Ten robots a year each need one door that closes an electronics bay and carries the operator's controls. Seen from outside, with the lower left corner of the bay's 539 × 453.5 mm frame as datum, M4 rivet nuts with 1 mm heads sit at x = 30, 269.5 and 509 mm on both y = 10 and 443.5 mm, and at x = 10 and 529 mm on y = 226.75 mm; a 1.5 mm foam ring lies inside them, a second door ends at x = −1 mm, the box ends at x = 541 mm and a lid overhangs at y = 453.5 mm. A stop button, which is struck with the palm, and a reset button, both for 22.3 mm holes, sit at x = 71 mm on y = 368.5 and 298.5 mm, and a display with a 190 × 150 mm front, a 167 × 127 mm body and M3 holes at ±89 and ±69 mm is centred at (221, 313.5).

The door must press evenly on foam and stay flat under a palm. The rivet nuts' heads help: they stop the sheet 1 mm off the frame, so the foam is squeezed by a third wherever a screw is tightened.

A flat, laser-cut 5052 sheet of 2 mm does it without folds. Every opening comes from the same cut, so a door with other controls needs only another file.

- **Outline:** 540 × 454.5 mm. It leaves a 2 mm gap to the next door, ends flush with the box and stays 0.5 mm under the lid.
- **Screws:** eight 4.5 mm holes, at most 240 mm apart.
- **Display:** a 168 × 128 mm window clears the body by 0.5 mm a side. The front overlaps the sheet by 11 mm all round, where its four 3.4 mm holes lie.
- **Buttons:** two 22.3 mm holes, 70 mm apart, so that a hand reaching for one does not meet the other.

The part in CadQuery (millimetres):

```python
"""Display door. Its inner face lies on x = 0 and its outside looks to +x; the lower left corner of the bay's frame is at y = -61, z = -226.75.
The constants give places on the robot, with z from the ground, where that corner is at y = -61, z = 821.5."""

import cadquery as cq

BOX_L = 960
BOX_LOW = 820
BOX_TOP = 1275
PANEL_T = 2
SKIN_T = 1.5
BULKHEAD_T = 2
RAIL = 30
NUT_IN = 10
DOOR_SEAM, DISPLAY, DISPLAY_AT = -61, (190, 150), (160, 1135)
STOP_Y, STOP_Z, RESET_Z = 10, 1190, 1120  # on the outer doors, between the wheels, where a palm strikes the stop button
FRAME_LOW = BOX_LOW + SKIN_T
FRAME_Z = (FRAME_LOW + BOX_TOP) / 2
FRAME_H = BOX_TOP - FRAME_LOW
FRAME_L = BOX_L - 2 * BULKHEAD_T
CLEAR = {3: 3.4, 4: 4.5, 5: 5.5, 6: 6.6, 8: 9, 12: 13.5}

DOOR_BAY = (DOOR_SEAM, FRAME_L / 2)  # framed by two posts
DOOR_SCREWS = [
    (y, z)
    for y in (DOOR_BAY[0] + RAIL, sum(DOOR_BAY) / 2, DOOR_BAY[1] - RAIL)
    for z in (NUT_IN - FRAME_H / 2, FRAME_H / 2 - NUT_IN)
] + [(DOOR_BAY[0] + NUT_IN, 0), (DOOR_BAY[1] - NUT_IN, 0)]

y0 = DOOR_SEAM + 1
y1 = BOX_L / 2
buttons = [(STOP_Y, z - FRAME_Z) for z in (STOP_Z, RESET_Z)]
display_at = (DISPLAY_AT[0], DISPLAY_AT[1] - FRAME_Z)

low, high = BOX_LOW - FRAME_Z, FRAME_H / 2 - 0.5  # under the lids' edge

window = (
    cq.Workplane("YZ")
    .center(*display_at)
    .rect(DISPLAY[0] - 22, DISPLAY[1] - 22)
    .extrude(PANEL_T)
    .edges("|X")
    .fillet(3)
)

result = (
    cq.Workplane("YZ")
    .center((y0 + y1) / 2, (low + high) / 2)
    .rect(y1 - y0, high - low)
    .extrude(PANEL_T)
    .edges("|X")
    .fillet(4)
    .cut(window)
    .faces(">X")
    .workplane(origin=(0, 0, 0))
    .pushPoints(DOOR_SCREWS)
    .hole(CLEAR[4])
    .pushPoints(buttons)
    .hole(22.3)
    .center(*display_at)
    .rarray(DISPLAY[0] - 12, DISPLAY[1] - 12, 2, 2)
    .hole(CLEAR[3])
)
```
